Two angular contact bearings, 5 x 13 x 4, carry the thrust of a small ball screw, and this piece clamps their outer rings into a bored block. It sits in a pocket 19.4 by 15.4 mm and 4.5 deep, with corners of 3.2 mm radius, centred on the screw; the outer ring's face lies 1 mm below the pocket's floor, M2 threads stand at x ±7, y ±5, and a screw shoulder of 7.5 mm turns through the middle. Nothing, screw heads included, may stand out of the pocket, and a hand forcing the screw can pull 0.55 kN against the piece; 500 a year, indoors.

The clamp force must land on the outer rings and nowhere else. A spigot 1.3 mm long reaches the ring 1 mm down, so the plate stays 0.3 mm clear of the pocket's floor when its screws are tight. The spigot is a ring of 12.9 mm outside and 11 inside, which bears on the outer race only. An 8 mm bore clears the turning shoulder by 0.25 mm.

The plate is 19 x 15 x 2 mm, milled from 303 stainless. With M2 cap heads on it, everything ends 0.2 mm below the block's face. At 0.55 kN each screw takes 138 N, 2.6 mm outside the ring's middle. Taken over 6 mm of width that bends the plate with 138 × 2.6 / (6 × 2²/6) = 90 MPa. Tightening the screws bends it more. At 0.1 N m each screw pulls with about 0.1 / (0.2 × 0.002) = 250 N: the four hold the rings with 1 kN, well over the 0.55 kN, and bend the plate with 250 × 2.6 / 4 = 163 MPa. While the rings stay seated the pull adds only a part of its 90 MPa, and 303 yields at about 240 MPa. At 0.3 N m, which an M2 screw can take, it would be 488 MPa and the plate would bend, so the screws must be tightened to 0.1 N m and no more. The corners are rounded to 3 mm, so the pocket can be milled with an ordinary cutter.

CAD program (build123d, mm):

```python
"""Bearing retainer. The screw heads seat on z = 0, and z runs along the screw's axis toward the bearings."""

from build123d import *

CLEAR = {1.6: 1.8, 2: 2.4, 2.5: 2.9, 3: 3.4, 4: 4.5}  # ISO 273 medium clearance holes
BEARING_LIP = 11
RETAINER_W, RETAINER_H, RETAINER_R, RETAINER_T, RETAINER_BORE, RETAINER_RING = 19, 15, 3, 2, 8, 12.9
RETAINER_SPIGOT = 1.3
RETAINER_SCREWS = [(x, y) for x in (-7, 7) for y in (-5, 5)]
UP = (Align.CENTER, Align.CENTER, Align.MIN)
CUT = Mode.SUBTRACT


def rod(d, z0, z1, mode=Mode.ADD):
    """A cylinder from z0 to z1 at each current location."""
    with Locations((0, 0, z0)):
        Cylinder(d / 2, z1 - z0, align=UP, mode=mode)


with BuildPart() as retainer:
    with BuildSketch():
        RectangleRounded(RETAINER_W, RETAINER_H, RETAINER_R)
    extrude(amount=RETAINER_T)
    rod(RETAINER_RING, RETAINER_T, RETAINER_T + RETAINER_SPIGOT)
    rod(BEARING_LIP, RETAINER_T, RETAINER_T + RETAINER_SPIGOT, CUT)
    Hole(RETAINER_BORE / 2)
    with Locations(*RETAINER_SCREWS):
        Hole(CLEAR[2] / 2)

result = retainer.part
```
